Design the large wheel of a 5:1 toothed-belt reduction in a small servo axis. It turns an 8 mm shaft with a flat 3.5 mm from the axis, at 320 rpm and up to 1.9 N m in both directions.

Measure along the shaft from the 12 mm spacer ring that the wheel butts against. The reduction belt has 3 mm HTD pitch, is 9 mm wide and runs centred at 12.5 mm; its back stands 1.2 mm above the teeth. It comes from a 15-tooth pinion, which guides the belt's edge on the ring's side only.

At 19 mm the output pulley begins: 22.7 mm in diameter, with its own belt and no flange on this side. Both belts must stay in place. Dry indoor air; 600 a year.

Five to one from 15 teeth asks for 75 teeth, 70.86 mm over the tips. The toothed width is 11 mm, so the 9 mm belt has 1 mm to spare on each side.

Two belts each lack a guide at the same place, so one thin flange serves both. It is 75 mm in diameter and 1 mm thick, and fills the space from 18 to 19 mm. It stands 0.9 mm above the reduction belt's back on one side and closes the output pulley on the other.

On the ring's side is an 18 mm hub, 7 mm long. It carries an M4 set screw that bears on the shaft's flat, so torque in either direction meets a flat face.

Aluminium 6061 keeps inertia low. The wheel is turned and its bore reamed. The grooves are milled from the hub's side, because the flange blocks the other, and the tooth tips are rounded to 0.3 mm to clear the fillets in the belt.

The model, in CadQuery:

```python
"""Reduction wheel."""

import cadquery as cq

LEAD_IN = 0.5
WHEEL_TEETH = 75
WHEEL_D = 70.86
FINE_GROOVE, FINE_DEPTH, WHEEL_FLANGE, WHEEL_FLANGE_T = 2, 1.2, 75, 1
FINE_TIP = 0.3
TEETH_W = 11
HUB_D = 18
HUB_L = 7
SHAFT_D = 8
SET_SCREW = 4  # M4, on the shaft's flat; it goes in with threadlocker


def grooves(count, outside, width, depth, tip):
    """Round-bottomed belt grooves, between teeth with rounded tips."""
    return (
        cq.Sketch()
        .circle(outside / 2)
        .parray(outside / 2 - depth + width / 2, 0, 360, count)
        .circle(width / 2, mode="s")
        .reset()
        .vertices()
        .fillet(tip)
        .reset()
    )


def bore_with_set_screw(length, z):
    bore = (
        cq.Workplane("XZ")
        .polyline([(0, 0), (SHAFT_D / 2 + 0.3, 0), (SHAFT_D / 2, 0.3), (SHAFT_D / 2, length - 0.3), (SHAFT_D / 2 + 0.3, length), (0, length)])
        .close()
        .revolve(360, (0, 0, 0), (0, 1, 0))
    )
    screw = cq.Workplane("YZ", origin=(0, 0, z)).circle(SET_SCREW / 2).extrude(HUB_D)
    return bore.union(screw)


WHEEL_L = HUB_L + TEETH_W + WHEEL_FLANGE_T


def make_reduction_wheel():
    """Its flange guides one edge of the belt, and the pinion's hub the other."""
    hub = cq.Workplane("XY").circle(HUB_D / 2).extrude(HUB_L).faces("<Z").edges().chamfer(LEAD_IN)
    teeth = (
        cq.Workplane("XY", origin=(0, 0, HUB_L))
        .placeSketch(grooves(WHEEL_TEETH, WHEEL_D, FINE_GROOVE, FINE_DEPTH, FINE_TIP))
        .extrude(TEETH_W)
    )
    flange = cq.Workplane("XY", origin=(0, 0, HUB_L + TEETH_W)).circle(WHEEL_FLANGE / 2).extrude(WHEEL_FLANGE_T)
    return hub.union(teeth).union(flange).cut(bore_with_set_screw(WHEEL_L, HUB_L / 2))


result = make_reduction_wheel()
```
